Inside a heater's sealed core, four brittle ceramic plates, 24 x 15 x 2.5 mm, lie in a row between two 0.5 mm copper electrodes; this part keeps them all in place at 220 °C and up to 240 V, while a tube presses the stack with about 0.5 MPa, all of it meant for the plates. Measured from the electrodes' plain end, the plates are centred at 12, 38, 64 and 90 mm, the 15 mm wide electrodes end at 102 mm, and a 2.5 mm wide tab on each, 3 mm to either side of the middle, runs on to 108 mm, with a 1.3 mm lead welded to its inner face and leaving that way. Insulating film is wound round the stack, 19 x 3.5 mm in section with 0.5 mm corners, from 8 mm before the plain end to 119 mm beyond it, and needs support over this length; 20,000 are wanted a year.

The plates must take all the pressure, so the frame is 3.3 mm thick in a 3.5 mm stack. Under the electrodes it is 2.3 mm, against plates of 2.5 mm. Warming by 200 K adds only about 3.3 x 200 x 0.00008 = 0.05 mm, so it stays clear.

It is injection moulded in PEEK, which stays solid at 220 °C, where polyamide 6 melts.

Four windows of 15.3 x 24.3 mm give each plate 0.15 mm of play all round, and 1.7 mm webs part them. Beds 0.5 mm deep locate the electrodes.

The tab end is open, 15 mm wide, to make room for the welds and leads. A tongue 2 mm wide stands between the tabs and runs 2 mm past them, so the two poles can't touch there. Two side rails carry the film on to its end, and at the plain end the frame is solid. The long edges are rounded to 0.5 mm to spare the film.

CAD program (build123d, mm):

```python
"""Spacer frame. Thinner than the stack, so that the whole pressure goes through the plates.

The origin is in the middle of the electrodes' length and of the stack's thickness: the plain end is at y = 51, and the tabs point to -y.
"""

from build123d import *

PLAY = 0.2
LOOSE = 0.3
BODY_L = 135
BODY_Z = 43
PTC_W, PTC_L, PTC_T, PTC_PITCH, PTC_COUNT = 15, 24, 2.5, 26, 4
ELECTRODE_T, ELECTRODE_L = 0.5, (PTC_COUNT - 1) * PTC_PITCH + PTC_L
TAB_X = 3
TAB_W = 2.5
TAB_L = 6
FRAME_W = 19
WRAP_R = 0.5
CREEPAGE = 8
STACK_T = PTC_T + 2 * ELECTRODE_T
SEAL_T = 4
CORE_L, CORE_Z = BODY_L - 2 * SEAL_T, BODY_Z + SEAL_T
STACK_Z = CORE_Z + CORE_L - CREEPAGE - ELECTRODE_L / 2


def electrode_outline():
    x, y, tab0, tab1 = PTC_W / 2, ELECTRODE_L / 2, TAB_X - TAB_W / 2, TAB_X + TAB_W / 2
    return [(-x, y), (-x, -y), (tab0, -y), (tab0, -y - TAB_L), (tab1, -y - TAB_L), (tab1, -y), (x, -y), (x, y)]


web, hanging = PTC_PITCH - PTC_L, (Align.CENTER, Align.MAX)
with BuildPart() as frame:
    with BuildSketch(Plane.XZ.offset(STACK_Z - CORE_Z)):
        RectangleRounded(FRAME_W, STACK_T - PLAY, WRAP_R)
    extrude(amount=-CORE_L)
    with BuildSketch():
        with GridLocations(0, PTC_PITCH, 1, PTC_COUNT):
            Rectangle(PTC_W + LOOSE, PTC_L + LOOSE)
        with Locations((0, -ELECTRODE_L / 2 - web)):  # room for the welds, parted by a tongue
            Rectangle(PTC_W, PTC_L, align=hanging)
            Rectangle(web, TAB_L, align=hanging, mode=Mode.SUBTRACT)
    extrude(amount=STACK_T, both=True, mode=Mode.SUBTRACT)
    with BuildSketch(*[Plane.XY.rotated((0, turn, 0)).offset((PTC_T - PLAY) / 2) for turn in (0, 180)]):  # beds of the electrodes
        Polygon(*electrode_outline(), align=None)
        offset(amount=LOOSE / 2, kind=Kind.INTERSECTION)
    extrude(amount=ELECTRODE_T, mode=Mode.SUBTRACT)

result = frame.part
```
